- Keeps liquid on a shaker's roof from running in where a moving post passes through.
- Datum: centre of a Ø31 hole in the roof's outer face; the sheet is 1.2 mm thick.
- The post, a hexagon 7 mm across flats, stays upright while its axis runs round a 3 mm circle about the datum, up to 1500 rpm. It must not touch.
- A cap on the post moves with it: skirt Ø31 inside and Ø34 outside, lower edge 6.5 mm above the roof; hub Ø11 down to 7.5 mm; the ceiling between them falls from 11 to 9.5 mm.
- Moving parts lie 8.5 mm below the roof's face.
- Fitted by hand, without tools or glue.
- Splashes of water, buffer and 70% ethanol.
- 6,000 a year.

A seal that rubs would wear at 25 turns a second, so this one works as a dam. A chimney stands 8 mm above the roof, 1.5 mm higher than the cap's lower edge, and water would have to climb inside the skirt. Its bore is 18 mm and its outside 22. With the orbit counted, that leaves 3.5 mm to the post's corners, 2 mm to the cap's hub and 3 mm to its skirt.

NBR lets it button into the hole like a grommet. The groove's floor is 31.8 mm across, so the 2 mm wall is pressed in by 0.4 mm all round and seals. A bead, moulded 0.8 mm proud of the hole's edge, holds it from below. Nothing backs the wall inside, so the bead moves in with it and laps the sheet by only about 0.4 mm. That is a light hold: pull at the first mouldings by hand, and if they lift out easily, make the bead 1.2 mm proud, but leave its lower edge 30.4 mm across, so that it still enters the hole. The flange, 36 mm wide, falls 0.7 mm outward so that drips from the cap run onto the roof. The undercut strips from a simple compression mould.

The part in FreeCAD (millimetres):

```python
"""Splash collar. A grommet whose wall is pressed in by 0.4 mm all round by the roof's hole; its chimney stands up inside the drip cap."""

import math

import FreeCAD as App
import Part
from FreeCAD import Vector

CASE_T = 1.21
COLLAR_D, COLLAR_RIM, COLLAR_FALL = 36, 3.5, 0.7
COLLAR_H, COLLAR_BORE, COLLAR_SEAT, COLLAR_WALL, COLLAR_BEAD, COLLAR_SQUEEZE = 8, 18, 31, 2, 0.8, 0.4

seat, bead, bore = COLLAR_SEAT / 2 + COLLAR_SQUEEZE, COLLAR_SEAT / 2 + COLLAR_BEAD, COLLAR_BORE / 2
room, under, chimney = seat - COLLAR_WALL, -CASE_T - COLLAR_WALL, bore + COLLAR_WALL

# The rim's upper corner is rounded, from the upright edge to the falling top
rounding = 1
fall = math.atan2(COLLAR_FALL, COLLAR_D / 2 - chimney)
turn = math.pi / 2 - fall
setback = rounding * math.tan(turn / 2)
centre = Vector(COLLAR_D / 2 - rounding, 0, COLLAR_RIM - setback)
arc_start = centre + Vector(rounding, 0, 0)
arc_middle = centre + Vector(rounding * math.cos(turn / 2), 0, rounding * math.sin(turn / 2))
arc_end = centre + Vector(rounding * math.cos(turn), 0, rounding * math.sin(turn))

outline = Part.makePolygon([
    arc_end,
    Vector(chimney, 0, COLLAR_RIM + COLLAR_FALL), Vector(chimney, 0, COLLAR_H),
    Vector(bore, 0, COLLAR_H), Vector(bore, 0, COLLAR_WALL), Vector(room, 0, COLLAR_WALL),
    Vector(room, 0, under), Vector(bead - 1.1, 0, under),
    Vector(bead, 0, -CASE_T - 0.5), Vector(bead, 0, -CASE_T), Vector(seat, 0, -CASE_T),
    Vector(seat, 0, 0), Vector(COLLAR_D / 2, 0, 0),
    arc_start,
])
corner = Part.Arc(arc_start, arc_middle, arc_end).toShape()
section = Part.Face(Part.Wire(outline.Edges + [corner]))
collar = section.revolve(Vector(0, 0, 0), Vector(0, 0, 1), 360)

result = collar
Part.show(result)
```
